A stepper motor drives a wire cutter through a toothed belt. The motor needs a mount that also sets the belt's tension. Datum: the motor's axis, x pointing away from the driven pulley, y up.

- Motor: NEMA 34, 86 mm square, with a 73 mm spigot 2 mm high and four 6.5 mm holes on a 69.6 mm square. It stands behind the mount, and its shaft points forward.
- Supports: three fixed posts with M6 threads in their rear ends, at (−52, 0), (52, 34) and (52, −34) mm. The first stands between the belt's runs.
- Adjustment: 2 mm either way along x, from the rear, with the motor in place.
- Belt pull: 374 N, 18.5 mm in front of the mount.
- Another motor begins 47 mm below the axis.
- M6 washers are 12 mm across.
- Dry, behind a cover.
- 500 a year.

The belt's pull tips the mount by 374 N × 18.5 mm = 6.9 N m. Posts 104 mm apart hold that with 67 N on either side, so a flat plate is enough and nothing needs bending.

I laser-cut it from 6 mm S235. The body is 88 mm square, 1 mm more than the motor all round, and stays 3 mm above the motor below. A 73.2 mm hole centres the spigot. The four motor holes are tapped M6, so the motor is screwed on from behind without nuts.

Three ears, 20 mm wide, reach out to the posts. Each has a slot 6.6 mm wide with 4 mm between its end centres, along x, which gives the 2 mm of adjustment either way. At the end of its slot a washer still clears the motor by 52 − 2 − 6 − 43 = 1 mm.

Profile, spigot hole and slots come from one laser cut; only the threads are drilled and tapped. The plate is then tumbled and zinc-plated.

CAD program (CadQuery, mm):

```python
"""Cutter motor mount."""

import cadquery as cq

CUTTER_MOTOR = dict(side=86, length=118, pitch=69.6, hole=6.5, flange=9, pilot=73, pilot_h=2, shaft=14, shaft_l=37)  # NEMA 34
CUTTER_MOUNT = dict(thick=6, screw=6, post_l=30, posts=[(-52, 0), (52, -34), (52, 34)])
TAKE_UP, MOUNT_RIM = 4, 1  # the mounts' slots, and their edge beyond the motor
CLEAR = {3: 3.4, 4: 4.5, 5: 5.5, 6: 6.6}


def motor_mount(motor, thick, screw, post_l, posts):
    """A NEMA 23 or 34 face, with an ear on each post; the ears are slotted along x to tension the belt."""
    side = round(motor["side"]) + 2 * MOUNT_RIM
    mount = cq.Workplane("XY").box(side, side, thick).edges("|Z").fillet(2)
    for x, y in posts:
        ear = (
            cq.Workplane("XY")
            .box(abs(x) + TAKE_UP + 3 * screw, side - 2 * posts[-1][1], thick)
            .edges("|Z")
            .fillet(3)
            .translate((x / 2, y, 0))
        )
        mount = mount.union(ear)
    return (
        mount.faces(">Z")
        .workplane(origin=(0, 0, 0))
        .hole(motor["pilot"] + 0.2)
        .pushPoints(posts)
        .slot2D(TAKE_UP + CLEAR[screw], CLEAR[screw])
        .cutThruAll()
        .rarray(motor["pitch"], motor["pitch"], 2, 2)
        .hole(screw)
    )


result = motor_mount(CUTTER_MOTOR, **CUTTER_MOUNT)
```
